A drone's battery is strapped to a flat deck, 2 mm thick. We need the anchor for one end of the strap; there is one at each side of the craft, so 10,000 a year.

Measure from the craft's centre on the deck's top, x outboard. An M2 screw, 8 mm long, goes down at (28.5, 0) through the anchor and the deck into a post, and needs at least 4 mm of thread there. Two M2 screws, 6 mm long, come up through the deck at (21.75, ±10.1). The strap is 15 mm wide and is threaded through by hand, often in gloves, many times a day. It pulls upward with up to 60 N. No edge may cut it. Crews will also grab the craft here.

The strap needs an upright loop, and the deck a flat foot, so the part is an angle. I saw it from an extruded 6061 aluminium angle and mill the rest, which wastes little metal.

The upright is 3.5 mm thick, 24.4 mm wide and 12 mm high. Its opening is 16 mm wide for the 15 mm strap and 8 mm high, starts at the deck, and has rounded upper corners. The bar above is 4 mm high. With 60 N in its middle it carries 60 × 16 / 4 = 240 N mm; with square edges it would have 9.3 mm³ for that, and 26 MPa.

The two screws from below enter the legs beside the opening, right in the line of pull. The 3 mm foot narrows outward to the post's screw, whose head sits in a pocket over a 1.5 mm floor. That leaves 4.5 mm of thread in the post. The bar's upper edges are bevelled by 0.6 mm; it is against its lower ones that the strap pulls. Deburring alone wouldn't spare it, so the opening's edges on both faces of the upright are rounded by 1 mm, along the bar and down the legs. With the bevels, that leaves about 8 of the bar's 9.3 mm³, so 60 N gives 240 / 8 = 30 MPa, far below the 240 MPa or so at which 6061-T6 yields. Hands grab the upright's ends and the foot, and the strap is threaded over the foot's edge behind the opening. Sharp edges would cut there too, so these are broken by 0.3 mm, and the foot's corners are rounded by 1 mm. The edges left, such as the foot's short ones beside the opening, are broken by tumbling.

The model, in CadQuery:

```python
"""Strap bracket."""

import cadquery as cq

SIDE_POST_X = 28.5
M2 = 2
M2_CORE = 1.6
M2_CLEAR = 2.2
M2_COUNTERBORE = 4
TAP_RUNOUT = 1.5
LOOP_X, LOOP_T, LOOP_W, LOOP_H, LOOP_CHAMFER, LOOP_BEVEL, STRAP_W, STRAP_H, STRAP_R = 20, 3.5, 24.4, 12, 3, 0.6, 16, 8, 1.6
LOOP_BASE_T, LOOP_BASE_X, LOOP_NOSE_W, LOOP_NOTCH_X, LOOP_FLOOR, LOOP_THREAD = 3, 32.5, 12, 24.5, 1.5, 4.5
LOOP_ROUND, LOOP_BREAK = 1, 0.3  # edges that the strap pulls on; edges that hands and strap touch. Tumbling breaks the rest
LOOP_SCREW_X, LOOP_SCREW_Y = LOOP_X + LOOP_T / 2, (LOOP_W + STRAP_W) / 4


def across(half):
    """The corners of a whole outline from those of its +x half."""
    return half + [(-x, y) for x, y in reversed(half) if x]


def tapped_hole(depth):
    """A blind M2 hole from z = 0 up, with the tap's run-out and the drill's point."""
    drilled = depth + TAP_RUNOUT
    return (
        cq.Workplane("XZ")
        .polyline([(0, 0), (M2 / 2, 0), (M2 / 2, depth), (M2_CORE / 2, depth), (M2_CORE / 2, drilled), (0, drilled + 0.3 * M2_CORE)])
        .close()
        .revolve(360, (0, 0), (0, 1))
    )


# The foot starts inside the upright, whose broken edges so reach down to the deck
LOOP_PLAN = [(LOOP_SCREW_X, -LOOP_W / 2), (LOOP_NOTCH_X, -LOOP_W / 2), (LOOP_BASE_X, -LOOP_NOSE_W / 2), (LOOP_BASE_X, LOOP_NOSE_W / 2), (LOOP_NOTCH_X, LOOP_W / 2), (LOOP_SCREW_X, LOOP_W / 2)]

foot = (
    cq.Workplane("XY")
    .polyline(LOOP_PLAN)
    .close()
    .extrude(LOOP_BASE_T)
    .edges("|Z and (not <X)")
    .fillet(LOOP_ROUND)
    .faces(">Z")
    .edges()
    .chamfer(LOOP_BREAK)
)

opening = (
    cq.Workplane("YZ", origin=(LOOP_X, 0, 0))
    .rect(STRAP_W, 2 * STRAP_H)
    .extrude(LOOP_NOTCH_X - LOOP_X)
    .edges("|X")
    .fillet(STRAP_R)
)

part = (
    cq.Workplane("YZ", origin=(LOOP_X, 0, 0))
    .polyline(across([(LOOP_W / 2, 0), (LOOP_W / 2, LOOP_H - LOOP_CHAMFER), (LOOP_W / 2 - LOOP_CHAMFER, LOOP_H)]))
    .close()
    .extrude(LOOP_T)
    .faces(">Z")
    .edges("|Y")
    .chamfer(LOOP_BEVEL)
    # the upright's ends
    .edges()
    .filter(lambda e: e.BoundingBox().xlen < 0.1 and abs(e.Center().y) > STRAP_W / 2)
    .chamfer(LOOP_BREAK)
    .union(foot)
    .cut(opening)
)

# the foot's edge behind the opening, then the opening's edges on both faces of the upright
part = (
    part.edges("|Y")
    .filter(lambda e: abs(e.Center().x - LOOP_NOTCH_X) < 0.1 and e.Center().z > 0.1)
    .chamfer(LOOP_BREAK)
)
part = (
    part.edges()
    .filter(
        lambda e: e.BoundingBox().xlen < 0.1
        and e.Center().x < LOOP_X + LOOP_T + 0.1
        and abs(e.Center().y) < STRAP_W / 2 + 0.1
        and e.Center().z < STRAP_H + 0.1
    )
    .fillet(LOOP_ROUND)
)

part = (
    part.copyWorkplane(cq.Workplane("XY", origin=(0, 0, LOOP_BASE_T)))
    .pushPoints([(SIDE_POST_X, 0)])
    .cboreHole(M2_CLEAR, M2_COUNTERBORE, LOOP_BASE_T - LOOP_FLOOR)
)
for end in (1, -1):
    part = part.cut(tapped_hole(LOOP_THREAD).translate((LOOP_SCREW_X, end * LOOP_SCREW_Y, 0)))

result = part
```
